Two bins in each 3D printer catch surplus nylon powder from chutes above them, and each needs a lid that lets the powder in and gives an inflatable seal something to press on. From the chute's centre line, the chute is 30 × 350 mm inside, the seal is a frame 48 × 356 mm inside and 64 × 372 mm outside, and the bin is an open box of 1 mm stainless sheet, 162 × 370 mm outside, which slides in sideways under the vented seal until its long edge meets a stop 81 mm from the centre. Between the bin's rim and the plate that carries the seal there are 6 mm, of which the seal takes 4; at 1 bar it presses down with up to 670 N, the powder arrives hot, and the bin is emptied through the lid after each job, so 600 lids a year.

The seal leaves 2 mm, so the lid is a flat 2 mm plate of 304, laser-cut and welded to the bin. With nothing standing up from it, it slides freely under the vented seal.

It measures 162 × 376 mm. The width is the bin's own, so its long edge meets the stop. In length it overhangs the bin by 3 mm at each end, because the seal is 372 mm long and would otherwise hang over the edge.

The mouth is 36 × 352 mm. That is 3 mm wider than the chute on each side and 1 mm longer at each end, so falling powder misses its edges. The seal still lands on solid plate, with 6 mm beside the mouth and 2 mm at its ends.

The seal presses well inside the bin's long walls, and the plate will give there. How far, and whether the seal follows, has to be tested at 1 bar. The lid is passivated with the bin.

The part in CadQuery (millimetres):

```python
"""Bin top. x = y = 0 on the chute's centre line, z = 0 on the floor under the printer; the bin's rim is at z = 515."""

import cadquery as cq

BIN_Z, BIN_Y, BIN_WIDTH, BIN_MOUTH = (195, 515), 185, 160, (36, 352)
BIN_TOP = BIN_Z[1] + 2

mouth = (
    cq.Workplane("XY", origin=(0, 0, BIN_Z[1]))
    .rect(*BIN_MOUTH)
    .extrude(BIN_TOP - BIN_Z[1])
    .edges("|Z")
    .fillet(4)
)

result = (
    cq.Workplane("XY", origin=(0, 0, BIN_Z[1]))
    .rect(BIN_WIDTH + 2, 2 * BIN_Y + 6)
    .extrude(BIN_TOP - BIN_Z[1])
    .edges("|Z")
    .fillet(2)
    .cut(mouth)
)
```
